When a delivery robot reverses or turns, its rear corners meet walls and door frames. This part takes those knocks for the painted shell. Depths count from the shell's flat back.
- The shell is 1.5 mm aluminium, 588 mm wide, with upright rear corners of 30 mm radius.
- It has four 3.4 mm holes in its back, 80 and 230 mm either side of the middle, 251 mm above the floor. M3 x 8 screws come from inside.
- A switch below stands 9 mm proud and should be covered against a flat wall.
- Charging contacts stand 19 mm proud and must still reach the dock first.
- The charging panel ends 232 mm above the floor and the shell 275 mm.
- The front bumper reaches 330 mm from the middle; stay inside that.
- Reversing speed is 0.3 m/s. 200 a year.

The depth is set between two neighbours: more than the switch's 9 mm, less than the contacts' 19 mm. I take 14 mm.

The guard is one flat piece of 6 mm 5052 plate, laser-cut to follow the shell, so it needs no bending. It wraps 26 mm forward round each corner and stands about 11 mm out at the sides, 305 mm from the middle. The inner corner radius is 29 mm and the outer 28 mm about different centres, which leaves some 18 mm of metal at the corner, where a door frame hits.

The inner edge lies along the shell's back, so a push from behind on the straight run goes into the shell and not into the screws. Past 265 mm from the middle the shell curves away, and the guard stands up to 0.6 mm off it. A knock from behind at 290 mm therefore levers on the outermost screw first, with 25 / 35 or about 0.7 of its force, until the guard meets the shell's corner. Four M3 holes are tapped 8 mm deep into that edge, in a jig. They leave 1.5 mm of plate above and below the thread, and no screw shows outside. The guard is powder coated.

CAD program (OpenSCAD, mm):

```openscad
/* Rear guard. y = 0 lies on the back of the shell, and z = 0 on the guard's underside, 248 mm above the floor.

SHELL_REAR, GUARD_FRONT and GUARD_REAR count from the axis of the drive wheels.
*/

$fn = 96;

HALF = 294;  // half the width of the shell
REAR_R = 30;
SHELL_REAR = 469;
GUARD_T = 6;
GUARD_HALF = 305;
GUARD_FRONT = 443;
GUARD_REAR = 483;
GUARD_SCREW_XS = [-230, -80, 80, 230];
GUARD_TAP_DEPTH = 8;
eps = 0.01;

// A quarter turn about c that starts at angle a; a single point if r is 0.
function corner(c, r, a) =
    r == 0 ? [c] : [for (i = [0 : $fn / 4]) c + r * [cos(a + i * 360 / $fn), sin(a + i * 360 / $fn)]];

// A rectangle about x = 0, with its front and rear corners rounded.
module plan(half, front, rear, front_r = 0, rear_r = 0) {
    polygon(concat(
        corner([half - rear_r, rear - rear_r], rear_r, 0),
        corner([-half + rear_r, rear - rear_r], rear_r, 90),
        corner([-half + front_r, front + front_r], front_r, 180),
        corner([half - front_r, front + front_r], front_r, 270)
    ));
}

// Holes along y that run that far to both sides of their places.
module holes(places, d, reach = 8) {
    for (p = places)
        translate(p)
            rotate([90, 0, 0])
                cylinder(h = 2 * reach, d = d, center = true);
}

module guard() {
    difference() {
        linear_extrude(GUARD_T)
            plan(GUARD_HALF, GUARD_FRONT - SHELL_REAR, GUARD_REAR - SHELL_REAR, 6, 28);
        translate([0, 0, -eps])
            linear_extrude(GUARD_T + 2 * eps)
                plan(HALF + 0.3, -100, 0, 0, REAR_R - 1);
        holes([for (x = GUARD_SCREW_XS) [x, 0, GUARD_T / 2]], 3, GUARD_TAP_DEPTH);  // tapped
    }
}

guard();
```
